Each fixed pane of a candle lantern is held at its top by two of these, so 300,000 are needed a year. Count down from the roof's flat underside and inward from the inner face of its skirt. The pane is 2 mm thick and weighs about 110 g. It stands against the skirt with its top edge 9.2 mm down, and needs some room above it for heat. The skirt ends 14 mm down, and nothing should show below it. The roof is 1 mm sheet and its vent begins 30 mm in. The pane is put in leaning, after the lantern has been coated, and must then be secured by thumb without tools. A shop must be able to release it again.

A thumb has to close it, so it is soft and thin: DC01 strip, 10 x 0.5 mm. Bending its root takes about 10 x 0.5²/4 x 200 = 125 N mm, or 11 N at the lip. In 0.8 mm strip it would take some 28 N.

It is a stepped hook. The arm drops beside the skirt, steps inward 0.8 mm above the glass, and ends in a 4.5 mm lip that covers 3.7 mm of the pane's inner face. The lip ends 12.9 mm down, hidden by the skirt. The root has a 1 mm inside radius, gentler on the coat than the 0.3 mm at the step.

The hook is formed leaning open by 50 degrees, to let the pane pass. The 25 mm foot then still leaves about 15 mm clear for a 13 mm spot-weld electrode, and ends short of the vent.

The part in OpenSCAD (millimetres):

```openscad
/*
Upper tab, drawn shut and upside down: z counts down from the roof's underside, y inward from the arm's outer face, 0.2 mm in from the skirt.
*/

$fn = 96;

SHEET = 0.8;
ROOF_SHEET = 1;  // roof and cap are thicker, as the lantern hangs from them
POST_LENGTH = 208;
PLINTH_HEIGHT = 10;
FLOOR_Z = PLINTH_HEIGHT + SHEET;
ROOF_Z = PLINTH_HEIGHT + POST_LENGTH;
GLASS = 2;
PANE_HEIGHT = 197;
PANE_ROOM = 0.8;  // above a fixed pane
THIN = 0.5;  // strip of the welded tabs
TAB_WIDTH = 10;
TAB_LIP = 4.5;
TAB_ROOT_R = 1;  // the tab is closed about this bend, which is wide enough for the coat to bear it
TAB_R = 0.3;  // at the step of an upper tab
UPPER_FOOT = 25;
UPPER_STEP = GLASS - 0.2;  // the arm hangs just clear of the skirt when the lip lies on the pane
UPPER_ARM = ROOF_Z - ROOF_SHEET - FLOOR_Z - PANE_HEIGHT - PANE_ROOM;  // roof to the underside of the step

root = THIN + TAB_ROOT_R;
corner = THIN + TAB_R;

// Centres of the bends, each shared by the strip's two faces.
root_bend = [root, root];
arm_bend = [corner, UPPER_ARM - corner];
lip_bend = [UPPER_STEP - TAB_R, UPPER_ARM + TAB_R];

// Points of a quarter turn or less about centre c, from angle a to angle b.
function arc(c, r, a, b, steps = $fn / 4) =
    [for (i = [0 : steps]) let (t = a + (b - a) * i / steps) c + r * [cos(t), sin(t)]];

// From under the roof down to the pane, a step over its edge, and a lip behind it.
module profile() {
    polygon(concat(
        [[UPPER_FOOT, 0]],
        arc(root_bend, root, 270, 180),
        arc(arm_bend, corner, 180, 90),
        arc(lip_bend, TAB_R, 270, 360),
        [
            [UPPER_STEP, UPPER_ARM + TAB_LIP],
            [UPPER_STEP + THIN, UPPER_ARM + TAB_LIP]
        ],
        arc(lip_bend, corner, 360, 270),
        arc(arm_bend, TAB_R, 90, 180),
        arc(root_bend, TAB_ROOT_R, 180, 270),
        [[UPPER_FOOT, THIN]]
    ));
}

rotate([90, 0, 90])
    linear_extrude(height = TAB_WIDTH, center = true)
        profile();
```
